Design a rest that keeps a pool robot's plastic underside off a steel rail of its caddy. Two are used on each caddy, 6,000 a year.

The rail is a horizontal tube, 25 mm in diameter. Measured from its axis, the robot's flat underside is 29 mm up. One 4.2 mm tapping screw, 13 mm long with a head 8 mm wide and 3.4 mm high, enters the top of the rail through a pilot hole. The rest must not turn round the rail, and no metal may touch the robot. Each one carries about 60 N at rest and several times that when the robot is dropped on. The robot arrives dripping with chlorinated water.

The part must cushion a plastic lid and stay put on a round tube, so I make it a solid block of EPDM with the tube's shape pressed into its underside. EPDM withstands chlorine.

The block is 28 mm along the rail and 24 mm across. Its lower edges reach down to 7 mm above the rail's axis, past the crown at 12.5 mm, so the block straddles the tube, and the screw keeps it from turning round it. That leaves 16.5 mm of rubber over the crown. The top gives about 500 mm² of contact, so 60 N presses with only 0.12 MPa.

The screw sits in a 10 mm counterbore. Its seat lies 4 mm above the rail, which leaves the head 9 mm below the robot. A draft of 2° and 4 mm corners let the block leave its press mould.

CAD program (FreeCAD, mm):

```python
"""Saddle."""

import math
import FreeCAD as App
import Part
from FreeCAD import Vector

WALL = 3
DRAFT = 1
AXLE_Z = 108
RIM = -32
BEAM_Z = 44
RAIL_D = 25


def slope(degrees):
    return math.tan(math.radians(degrees))


def oblong(x, y, r, z):
    """A rectangle to each side, with round corners, at height z."""
    centres = [(x - r, y - r), (r - x, y - r), (r - x, r - y), (x - r, r - y)]
    arcs = []
    for k, (cx, cy) in enumerate(centres):
        points = []
        for degrees in (90 * k, 90 * k + 45, 90 * k + 90):
            angle = math.radians(degrees)
            points.append(Vector(cx + r * math.cos(angle), cy + r * math.sin(angle), z))
        arcs.append(points)
    edges = []
    for k, (start, middle, end) in enumerate(arcs):
        edges.append(Part.Arc(start, middle, end).toShape())
        edges.append(Part.LineSegment(end, arcs[(k + 1) % 4][0]).toShape())
    return Part.Wire(edges)


SEAT_Z = AXLE_Z + RIM - WALL  # the lids' underside, on which the robot rests


def make_saddle():
    high = SEAT_Z - BEAM_Z
    inset = (high - 7) * slope(2)
    body = Part.makeLoft([oblong(12, 14, 4, 7), oblong(12 - inset, 14 - inset, 4 - inset, high)], True, True)
    rail = Part.makeCylinder(RAIL_D / 2, 40, Vector(0, -20, 0), Vector(0, 1, 0))
    depth = high - (RAIL_D / 2 + 4)
    head = Part.makeCone(5, 5 - depth * slope(DRAFT), depth, Vector(0, 0, high), Vector(0, 0, -1))
    hole = Part.makeCylinder(4.5 / 2, high)
    return body.cut(rail).cut(head).cut(hole).removeSplitter()


result = make_saddle()
Part.show(result)
```
